A wafer robot's electronics box has a hatch in its flat end wall, and this part closes it from outside. Measured from the wall's centre line and the floor, the hatch is 162 mm wide and runs from 48 to 535 mm high. M3 threads stand in the wall at 88 mm each side, at heights of 100, 240, 380 and 520 mm. The wall is flat to 96 mm each side, and other screw heads lie below 23 mm and above 553 mm. A fan inside pulls at most 200 Pa. The part needs its own earth connection for an M4 stud, 60 mm off the centre line towards the connector side and 125 mm high. Fitters take it off for service in a clean room; 150 are needed a year.

The door only has to cover, seal roughly and come off easily. Suction on the open hatch is 0.162 x 0.487 m x 200 Pa = 16 N, so a flat 1.5 mm sheet of 5052 is enough, laser-cut and painted, with no bends.

It measures 188 x 507 mm. That laps the hatch by 13 mm at the sides and 10 mm at top and bottom, stays on the flat of the wall, and clears the screw heads above and below. Eight 3.4 mm holes match the wall's threads, 6 mm from the long edges. The corners have a 3 mm radius, so that they don't catch gloves.

Paint insulates the sheet from its screws, so a 4 mm hole takes a pressed-in earth stud. Round it the inner face is masked from paint, 10 mm across, so that the lead's 8 mm lug and toothed washer bear on bare metal. It lies inside the hatch's outline, where the lead has room behind it.

The model, in CadQuery:

```python
"""Service door. Behind it the connector panel's leads are plugged in, and boards, drives, battery, filter and belt jack are reached.
Y counts from the wall's centre line, negative towards the connector side, and Z from the floor; the wall's outer face lies at X = -195, and outside is -X."""

import cadquery as cq

CLEAR = {2: 2.4, 3: 3.4, 4: 4.5, 5: 5.5, 6: 6.6, 8: 9}
LEFT = -195
SHEET = 1.5
DOOR_HALF = 94
DOOR_Z = (38, 545)
DOOR_SCREWS = [(s * 88, z) for s in (-1, 1) for z in (100, 240, 380, 520)]
DOOR_EARTH = (-60, 125)

door = (
    cq.Workplane("YZ", origin=(LEFT, 0, 0))
    .center(0, sum(DOOR_Z) / 2)
    .rect(2 * DOOR_HALF, DOOR_Z[1] - DOOR_Z[0])
    .extrude(-SHEET)
    .edges("|X")
    .fillet(3)
)

screws = (
    cq.Workplane("YZ", origin=(LEFT, 0, 0))
    .pushPoints(DOOR_SCREWS)
    .circle(CLEAR[3] / 2)
    .extrude(-SHEET)
)
earth = (
    cq.Workplane("YZ", origin=(LEFT, 0, 0))
    .pushPoints([DOOR_EARTH])
    .circle(4 / 2)
    .extrude(-SHEET)
)

result = door.cut(screws).cut(earth)
```
